An energy chain feeds a rolling gantry, and its moving end needs a carrier that reaches back from the gantry's leg. Distances run rearward from the leg's middle. A 20 mm wide steel tongue offers its flat top, of bare metal, from 20 to 130, with M8 threads at 85 and 115. The chain's end bracket, 33 wide, takes M6 screws at 455 and 475; its last hinge is at 498, and nothing solid may pass 483. On the way, the carrier holds two line clamps, each with one M4 screw, at 150 and 320, and an M8 earth lug at 360, which carries stray welding current from the leg. Chain and lines load the bracket with up to 20 N, either way up. One fixture uses one; six are built yearly.

A plain strip does all of this: bright S235 flat, 40 x 10, sawn to length, drilled and tapped. Steel gives the threads strength in 10 mm and conducts well enough for stray current. The strip is painted, but stays bare where it lies on the tongue and under the lug, as paint there would block the current.

It starts at 60 and ends at 483, the last place where the chain's links still turn freely. The 40 mm width takes the 33 mm bracket with a little to spare.

Beyond the tongue it is a cantilever. With 20 N at 465, the lever from the tongue's end is 335 mm, so it bends by 20 × 335³ / (3 × 210,000 × 3,333) = 0.36 mm, which the chain won't notice.

Two 9 mm holes pass the M8 screws; every other hole is tapped right through, so nothing needs a nut underneath.

The model, in OpenSCAD:

```openscad
// Chain boom. It reaches back to the chain's loop, which keeps the chain short enough to hold its shape when the fixture is turned over.

$fn = 96;

eps = 0.01;

CLEARANCE_M8 = 9;
EARTH_BOOM_Y = 360;
PARK_Y = -660;  // the gantry's parked place, in front of its working place
CHAIN_PITCH = 33;
CHAIN_WEB = 3;
CHAIN_END_SCREWS = [23, 43];
CHAIN_Y = 300;
CHAIN_SPARE = 4;
BOOM_W = 40;
BOOM_T = 10;
BOOM_START = 60;
BOOM_SCREW_YS = [85, 115];
RELIEF_YS = [150, 320];
CHAIN_LYING = floor(-PARK_Y / (2 * CHAIN_PITCH));

// The spare links run back above the lying ones; the half turn between them ends where it starts.
CHAIN_LAST_Y = CHAIN_Y + (CHAIN_LYING - CHAIN_SPARE) * CHAIN_PITCH;

CHAIN_CLEAR = (CHAIN_PITCH - CHAIN_WEB) / 2;  // from a pin to the web across the middle of its link
BOOM_END = CHAIN_LAST_Y - CHAIN_CLEAR;

module drilled(d, places) {
    for (x = places)
        translate([x, 0, -eps])
            cylinder(d = d, h = BOOM_T + 2 * eps);
}

difference() {
    translate([BOOM_START, -BOOM_W / 2, 0])
        cube([BOOM_END - BOOM_START, BOOM_W, BOOM_T]);

    drilled(CLEARANCE_M8, BOOM_SCREW_YS);

    // Tapped through: M4, M8 and M6
    drilled(4, RELIEF_YS);
    drilled(8, [EARTH_BOOM_Y]);
    drilled(6, [for (y = CHAIN_END_SCREWS) CHAIN_LAST_Y - y]);
}
```
